- Function: joins one outer mast rail of a forklift to two cross ties that stand behind it, with a lifting ram in the gap between.
- Datum: x toward the rear, z up from the floor.
- Rail: flat outer side, rear edge at x 160.
- Ties: flat bars on edge, x 230 to 245, each 100 high, middles at z 525 and 738. Their ends are flush with the rail's outer side.
- Mounting pads on the same side of the rail end at x 123; their welds need room.
- A flat guard pane, from z 700 up, lies against the upper tie's rear face, at x 245.
- Load: 3.5 kN of side thrust from the mast rollers at x 105, which tries to spread the rails.
- Needed: 300 a year.

Rail side and tie ends lie in one plane, so a flat plate laid over both joins them with plain fillet welds and leaves the ram's space free. I cut it from 10 mm S355 by laser.

The side thrust acts 125 mm ahead of the ties. If one tie takes all of it, a strip 100 high bends with 3500 x 125 = 438 N m. Its section modulus is 100 x 10² / 6 = 1670 mm³, which gives 262 MPa, still under the steel's yield of 355.

The plate starts at x 132. That is 9 mm clear of the pads for their weld, and still laps the rail by 28 mm. It ends at x 245, flush with the ties, so the guard pane lies flat. In height it runs from z 471 to 788 and takes in both ties, so one piece does for two joints. The corners have a 5 mm radius.

CAD program (CadQuery, mm):

```python
"""Lower cheek, drawn flat: x is the brief's x, y its z (height over the floor), and z the plate's thickness."""

import cadquery as cq

PLATE = 10
PAD = (70, 200)
PAD_X = 88
TIE, TIE_X = (15, 100), 230
LOWER_CHEEK = (471, 788)
GUARD_X = TIE_X + TIE[0]


def tie_cheek(low, high):
    left = PAD_X + PAD[0] / 2 + 9
    return (
        cq.Workplane("XY", origin=(left, low, 0))
        .rect(GUARD_X - left, high - low, centered=False)
        .extrude(PLATE)
        .edges("|Z")
        .fillet(5)
    )


result = tie_cheek(*LOWER_CHEEK)
```
